The operator's laptop, 362 x 218 mm and 2.3 kg, stands on top of a printer's cabinet that is only 240 mm wide and 250 mm deep. From the cabinet's front left corner, M5 nuts in its top lie at 35 and 205 mm across, 50 and 150 mm back. Three cable glands with M16 threads pass through at 92, 130 and 168 mm across, 222 mm back. Leads rise out of the cabinet through a notch in the back edge of its top, 34 mm wide and 9 mm deep, centred 48 mm across. A door pivot screw at 9 and 9 mm must stay reachable from above; its head, 9.5 mm across, sits on a nut that stands 2 mm above the cabinet's top. The door swings out under the shelf, with its upper edge 13 mm below the cabinet's top. People lean on the free edge with up to 150 N. A mast stands right behind the cabinet. Make 200 a year.

The laptop is wider than the cabinet, so the shelf must overhang, and the overhang sets the sheet. I make it 440 x 295 mm: 55 mm out to the left, 145 mm to the right and 45 mm to the front. The back ends flush with the cabinet because of the mast.

At the right edge 150 N x 145 mm gives 21,750 N mm. A flat 3 mm sheet, 295 mm deep, has a section modulus of 442 mm³, so it sees 49 MPa and sags about 1.1 mm. That is firm enough in mild steel without brackets underneath.

The left, right and front edges fold down 14 mm. They end 11 mm below the cabinet's top, so the door passes 2 mm under them. They stiffen the sheet further, but the front fold's lower rim then carries the most: with the fold, the section's modulus is 209 mm³, which gives 104 MPa, under half of the 235 MPa at which mild steel yields.

The folds turn the long raw edges away from the operator, but not all of them. Each front corner stays open by 6 x 6 mm and shows the ends of two folds. Cut square, these ends would turn four sharp lower corners toward whoever leans there, so I round them to 5 mm in the blank. The folds are flat for 8 mm below the bend, so the rounding stays clear of it.

All openings are cut in the same laser pass: four M5 clearance holes, three gland holes of 16.3 mm, the notch for the leads and an 11 mm hole over the door's pivot. The blank is brushed before folding, then powder coated.

CAD program (CadQuery, mm):

```python
"""Shelf."""

import cadquery as cq

DEPTH = 250
PIVOT = 9
SHELF_X, SHELF_FRONT, SHELF_EDGE, SHELF_SHEET = (-55, 385), -45, 14, 3
SHELF_SCREWS = [(x, y) for x in (35, 205) for y in (50, 150)]
GLANDS = ((92, 222), (130, 222), (168, 222))
GLAND_HOLE = 16.3
RISER_NOTCH = (34, 9)
MAST_COVER_X = 48
CLEARANCE = {3: 3.4, 4: 4.5, 5: 5.5, 6: 6.6, 8: 9}

(left, right), bend = SHELF_X, 2 * SHELF_SHEET

sides = (
    cq.Workplane("XZ", origin=(0, DEPTH, 0))
    .moveTo(left, -SHELF_EDGE)
    .lineTo(left, -bend)
    .tangentArcPoint((left + bend, 0), relative=False)
    .lineTo(right - bend, 0)
    .tangentArcPoint((right, -bend), relative=False)
    .lineTo(right, -SHELF_EDGE)
    .lineTo(right - SHELF_SHEET, -SHELF_EDGE)
    .lineTo(right - SHELF_SHEET, -bend)
    .tangentArcPoint((right - bend, -SHELF_SHEET), relative=False)
    .lineTo(left + bend, -SHELF_SHEET)
    .tangentArcPoint((left + SHELF_SHEET, -bend), relative=False)
    .lineTo(left + SHELF_SHEET, -SHELF_EDGE)
    .close()
    .extrude(DEPTH - SHELF_FRONT - bend)
)

front = (
    cq.Workplane("YZ", origin=(left + bend, 0, 0))
    .moveTo(SHELF_FRONT, -SHELF_EDGE)
    .lineTo(SHELF_FRONT, -bend)
    .tangentArcPoint((SHELF_FRONT + bend, 0), relative=False)
    .lineTo(DEPTH, 0)
    .lineTo(DEPTH, -SHELF_SHEET)
    .lineTo(SHELF_FRONT + bend, -SHELF_SHEET)
    .tangentArcPoint((SHELF_FRONT + SHELF_SHEET, -bend), relative=False)
    .lineTo(SHELF_FRONT + SHELF_SHEET, -SHELF_EDGE)
    .close()
    .extrude(right - left - 2 * bend)
)

# the folds' lower corners, where the front corners stay open
part = (
    sides.union(front)
    .edges("<Z")
    .filter(lambda e: e.Length() < 2 * SHELF_SHEET and e.Center().y < 0)
    .fillet(5)
)

# The leads' way up, in the back edge
riser_notch = (
    cq.Workplane("XY", origin=(MAST_COVER_X, DEPTH, -SHELF_SHEET))
    .box(RISER_NOTCH[0], 2 * RISER_NOTCH[1], SHELF_SHEET, centered=(True, True, False))
    .edges("|Z")
    .fillet(3)
)

result = (
    part.cut(riser_notch)
    .copyWorkplane(cq.Workplane("XY"))
    .pushPoints(SHELF_SCREWS)
    .hole(CLEARANCE[5], SHELF_SHEET)
    .pushPoints([(PIVOT, PIVOT)])
    .hole(11, SHELF_SHEET)
    .pushPoints(GLANDS)
    .hole(GLAND_HOLE, SHELF_SHEET)
)
```
